Inside a steel box's door, a quarter-turn shaft needs a finger that hooks behind a sheet edge and holds the door shut. Measure from the shaft's axis and from the plane of the shaft's shoulder; "inward" is away from the door.

The shaft is 8 mm up to the shoulder, then a 5.8 mm square for 3 mm inward, with a pilot hole for a 2.9 x 9.5 tapping screw (5.5 head). A coil spring, 10.6 mm outside, bears on the part in the shoulder plane and on a washer 6.6 mm toward the door, with 20 N.

The catch edge lies in the shoulder plane, 14 mm from the axis. On some doors it is the rim of a slot in 1.2 mm sheet, 37 mm long, centred on the axis and 5.3 mm deep inward. The finger must swing through this slot, and clear the sheet when turned back 90°.

Rubber seals stand 1 mm proud of the shut door's inner face. On a door with a slot they begin 33 mm from the hinge and the catch is 149 mm from it, so until it is pressed this door rests up to 4.5 mm open at the catch. The door without a slot rests 1 mm open there. A tug on the door is 50 N. We need 6,000 a year.

The finger slides on a painted edge at each use, so I mould it in acetal, which runs dry.

It reaches 20 mm and so hooks 6 mm past the edge. It is 16 wide; its corners sweep 15.8 mm to each side at the sheet, inside the slot's 18.5. Its 3.2 mm thickness fits the slot's 5.3. Turned back, it reaches only 8 mm toward the sheet.

Both edges of the finger have a lead-in, 4 mm long and 1.2 high, which draws the door in over the last 1 mm. That is enough for the door without a slot. A door with a slot must first be pressed in by about 3.5 mm at the catch, or the finger strikes the sheet on the door's side of the slot. The middle 8 mm keeps its full thickness. A 50 N tug on that alone, about 6 mm from the hub, gives 22 MPa.

Toward the door a square hub with walls of about 2 mm houses the spring. It ends 0.5 mm short of the washer, so it doesn't rub. The socket is 6.0 square and 3 deep. A 10 mm boss leaves 1.4 mm of material under the screw's head.

The model, in OpenSCAD:

```openscad
// Latch cam. z = 0 is the face of the finger that hooks behind the catch.

$fn = 96;
eps = 0.01;

D = 90;
T = 1.2;
COAT = 0.08;
DOOR_CLEAR = 0.6; // a shut door stands off the body at its hinge, so that it can't bind
CATCH_Z = D - 7.5;
DRIVE = 5.8;
DRIVE_L = 3;
DRIVE_PLAY = 0.2;
BOSS_D = 10; // seat of the latch screw
BOSS_H = 4.4;
CAM_W = 16;
CAM_WALL = 2.2;
CAM_T = 3.2;
CAM_REACH = 20;
DRAFT = 1;
LEAD_IN = [4, 1.2];
HOOK_Z = T + D + DOOR_CLEAR - CATCH_Z + COAT; // from the door's outer face to the cam's finger, which bears on the coated catch
WASHER_T = 1.6;
SPRING_L = HOOK_Z - T - WASHER_T;

hub = SPRING_L - 0.5;

// hull of a corner post, the child, at each corner's centre
module rounded_rect(width, height, radius) {
    hull()
        for (x = [-1, 1], y = [-1, 1])
            translate([x * (width / 2 - radius), y * (height / 2 - radius), 0])
                children();
}

module drafted_block(width, height, radius, h) {
    rounded_rect(width, height, radius)
        cylinder(h = h, r1 = radius, r2 = radius - h * tan(DRAFT));
}

// pocket for the spring
module pocket(radius = 1, fillet = 0.6, steps = 24) {
    width = CAM_W - 2 * CAM_WALL;
    depth = hub + eps;
    fillet_x = radius - fillet * (1 - sin(DRAFT)) / cos(DRAFT);
    rounded_rect(width, width, radius)
        rotate_extrude()
            polygon(concat(
                [[0, -depth], [0, 0]],
                [for (i = [0:steps])
                    let (a = 90 - i * (90 - DRAFT) / steps)
                    [fillet_x + fillet * cos(a), fillet * (sin(a) - 1)]],
                [[radius + depth * tan(DRAFT), -depth]]
            ));
}

// lead-ins draw the door shut
module lead_in() {
    slope = LEAD_IN[1] / LEAD_IN[0];
    y0 = CAM_W / 2 - LEAD_IN[0];
    y1 = CAM_W / 2 + 1;
    translate([CAM_W / 2 + 1, 0, 0])
        rotate([90, 0, 90])
            linear_extrude(CAM_REACH)
                polygon([
                    [y0 - eps / slope, -eps],
                    [y1, -eps],
                    [y1, (y1 - y0) * slope]
                ]);
}

module cam() {
    drive_w = DRIVE + DRIVE_PLAY;
    difference() {
        union() {
            translate([(CAM_REACH - CAM_W / 2) / 2, 0, 0])
                drafted_block(CAM_REACH + CAM_W / 2, CAM_W, 1.5, CAM_T);
            mirror([0, 0, 1])
                drafted_block(CAM_W, CAM_W, 1.5, hub);
            // boss
            translate([0, 0, CAM_T])
                cylinder(h = BOSS_H - CAM_T, r1 = BOSS_D / 2, r2 = BOSS_D / 2 - 0.5);
        }
        pocket();
        lead_in();
        mirror([0, 1, 0]) lead_in();
        translate([-drive_w / 2, -drive_w / 2, -eps])
            cube([drive_w, drive_w, DRIVE_L + eps]);
        cylinder(h = BOSS_H + eps, d = 2 * 1.6);
    }
}

cam();
```
